Four links push a robot's lifting frame up. Each link's upper pin needs a mount under the frame.

All sizes in mm from the pin's level axis and from a fixed wall beside it:
- Frame underside: 14 above the axis. It has two 5.5 holes, 16 to either side of the axis and 9 from the wall, for M5 screws from above.
- Link: its near face runs 17 from the wall and it is 9 thick. Its bush has a flange 20 across and 1 thick on that face, which runs against the mount.
- Pin: 12 across, held fast, with a head 16 across and 2 thick on the wall's side. Nothing may touch the wall.
- Below, a lifting arm's round end of radius 11 stays 36 from the axis.
- The link pushes up with 700 N at worst, 2 kN if the lift jams.

For 300 robots a year, 1200 are needed.

The link pushes up, so the lug is pressed against the frame, and the screws only stop it from tipping. The link's centre is 12.5 mm from the lug's mid-plane, beyond its edge at 7 mm. In a jam the two screws therefore hold 2000 × 5.5 / 7 = 1.6 kN together, which two M5 take easily.

The lug is laser-cut from C45 plate and faced to 14 mm, which leaves 2 mm to the wall and 1 mm to the link, just filled by the flange of the link's bush. Steel keeps the press fit tight round the pin. The pin's head sinks into a recess on the wall's side, so the face stays flush.

The eye has a radius of 11 mm and stays 14 mm from the arm's end. At the top it spreads into a flange 44 mm long and 10 mm high, tapped right through for the screws. Facing and reaming in one set-up keep the pin square to the link. The top seats on the frame and sets the pin level, so it is cut 1 mm proud and milled parallel to the eye's bore, 14 mm above its axis, before the holes are tapped.

CAD program (build123d, mm):

```python
"""Link lug. The pin's axis is z, and y points up; z = 0 is the face toward the wall, 2 from it. Names in _Z are heights above the ground, with the frame lowered."""

from build123d import *

STROKE = 50
ARM_T = 14
EYE_R = 11
SHAFT_Z = 136
LINK_L = 36
PIN_D = 12
PIN_HEAD = (16, 2)
LEAD_IN = 0.5
FRAME_Z = 161
LUG_SCREW = 16
LUG_FLANGE = 10
THROW = STROKE / 2
ARM_END_Z = SHAFT_Z - THROW
LUG_Z = ARM_END_Z + LINK_L
SIDES = (1, -1)


def rounded(points):
    """A polygon from (x, y) or (x, y, corner radius)."""
    with BuildSketch() as outline:
        with BuildLine():
            Polyline([p[:2] for p in points], close=True)
        make_face()
        for x, y, radius in (p for p in points if len(p) == 3):
            fillet(outline.vertices().sort_by_distance((x, y, 0))[0], radius)
    return outline.sketch


def both_sides(half):
    """A symmetric list of corners from its right half."""
    return half + [(-p[0], *p[1:]) for p in reversed(half)]


def half_section(points):
    """The section of a round piece from (radius, z) or (radius, z, chamfer)."""
    with BuildSketch(Plane.XZ) as outline:
        with BuildLine():
            Polyline([p[:2] for p in points], close=True)
        make_face()
        for r, z, size in (p for p in points if len(p) == 3):
            chamfer(outline.vertices().sort_by_distance((r, z, 0))[0], size)
    return outline.sketch


def pin_seat():
    """A link pin's press fit through an eye, with room for its head on z = 0."""
    with BuildPart() as hole:
        revolve(half_section([(0, 0), (PIN_HEAD[0] / 2 + 0.25, 0), (PIN_HEAD[0] / 2 + 0.25, PIN_HEAD[1]), (PIN_D / 2 + LEAD_IN, PIN_HEAD[1]), (PIN_D / 2, PIN_HEAD[1] + LEAD_IN), (PIN_D / 2, ARM_T), (0, ARM_T)]), Axis.Z)
    return hole.part


def lug_outline():
    top, end = FRAME_Z - LUG_Z, LUG_SCREW + 6
    with BuildSketch() as outline:
        add(rounded(both_sides([(EYE_R, 0), (EYE_R, top - LUG_FLANGE, 1.5), (end, top - LUG_FLANGE), (end, top)])))
        with Locations(Rot(Z=90)):
            Circle(EYE_R)
    return outline.sketch


with BuildPart() as part:
    extrude(lug_outline(), ARM_T, dir=(0, 0, 1))
    add(pin_seat(), mode=Mode.SUBTRACT)
    with Locations([Location((s * LUG_SCREW, FRAME_Z - LUG_Z, ARM_T / 2), (-90, 0, 0)) for s in SIDES]):
        Hole(2.5, 12)

result = part.part
```
